- This piece hangs a steered drive wheel in a forklift's frame and holds the motors that drive and steer it.
- Datum: steering axis, and the frame deck's top face.
- Frame: an opening of 332 x 420 mm (x by y), with M16 threads at x ±130, y ±240. The complete unit is lowered in from above.
- Below: the outer ring of a slewing bearing, 240 mm across, with twelve M8 threads on 217 mm. The ring must be centred.
- Above: a traction motor with 95 mm pilot and four M10 screws on a 140 mm square, its shaft passing down the axis.
- Above, at y 162: a pinion housing with 76 mm spigot and four M6 screws on a 70 mm square. Its gear mesh depends on that distance.
- Two M20 stops and an M12 switch act on a round lug, 24 mm across, that swings at 152 mm radius and stands at y -152 when the wheel is straight; the swing ends just past ±90°.
- Load: 13 kN upward from the wheel; 540 N m peak steering torque.
- 40 a year.

Everything here depends on three centres: bearing, motor and pinion. I put them in one plate and mill their seats in one set-up, so the gear distance of 162 mm does not add up over several pieces.

The plate is S355, 340 x 540 x 25 mm, laser-cut, then drilled and tapped. It overlaps the frame opening by 60 mm at each end, where the four M16 bolts sit. Underneath, a recess 240.15 mm wide and 3 mm deep centres the bearing's outer ring. Inside 192 mm it is 1.5 mm deeper, so the turning inner ring stays clear.

The weakest section runs across the motor bore. The wheel load bends it with about 1.1 kN m. Some 227 mm of width at 20.5 mm thickness gives 15,900 mm³, or 70 MPa.

The stop threads are at 11° and 169° and meet the lug at 93°. Four M8 threads take lifting eyes, since the whole unit hangs from this plate during fitting.

The model, in CadQuery:

```python
"""Drive plate."""

import math
import cadquery as cq

SIDES = (-1, 1)
CLEAR = {3: 3.4, 4: 4.5, 5: 5.5, 6: 6.6, 8: 9, 10: 11, 12: 13.5, 16: 17.5}
HEAVY = 25
WALL_Y = 240
DRIVE_BOLTS, LIFTING_EYES = ([(sx * 130, sy * y) for sx in SIDES for sy in SIDES] for y in (WALL_Y, 150))
SLEW_OD = 240
SLEW_PCO = 217
SLEW_SEAT = 3
SLEW_RELIEF = 192
SLEW_PLAY = 0.15
MODULE = 3
RING_TEETH = 90
PINION_TEETH = 18
PINION_Y = MODULE * (RING_TEETH + PINION_TEETH) / 2
HOUSING_D = 76
MOTOR_HOLES = 140
MOTOR_PILOT = 95
GEARHEAD_HOLES = 70
STOP_R = 152
STOP_M = 20
STOP_ANGLES = (11, 169)

stops = [(STOP_R * math.cos(math.radians(a)), STOP_R * math.sin(math.radians(a))) for a in STOP_ANGLES]

plate = (
    cq.Workplane("XY")
    .rect(340, 2 * WALL_Y + 60)
    .extrude(HEAVY)
    .edges("|Z")
    .fillet(20)
)

plate = (
    plate.faces(">Z")
    .workplane(origin=(0, 0, HEAVY))
    .hole(MOTOR_PILOT)
    .pushPoints(DRIVE_BOLTS)
    .hole(CLEAR[16])
    .polarArray(SLEW_PCO / 2, 0, 360, 12)
    .hole(CLEAR[8])
    .pushPoints(LIFTING_EYES)
    .hole(8)
    .rarray(MOTOR_HOLES, MOTOR_HOLES, 2, 2)
    .hole(10)
    .pushPoints(stops)
    .hole(STOP_M)
    .pushPoints([(0, -STOP_R)])
    .hole(CLEAR[12])
    .center(0, PINION_Y)
    .hole(HOUSING_D)
    .rarray(GEARHEAD_HOLES, GEARHEAD_HOLES, 2, 2)
    .hole(6)
)

# centres the slewing bearing
plate = plate.cut(cq.Workplane("XY").circle((SLEW_OD + SLEW_PLAY) / 2).extrude(SLEW_SEAT))
plate = plate.cut(cq.Workplane("XY").circle(SLEW_RELIEF / 2).extrude(SLEW_SEAT + 1.5))

result = plate
```
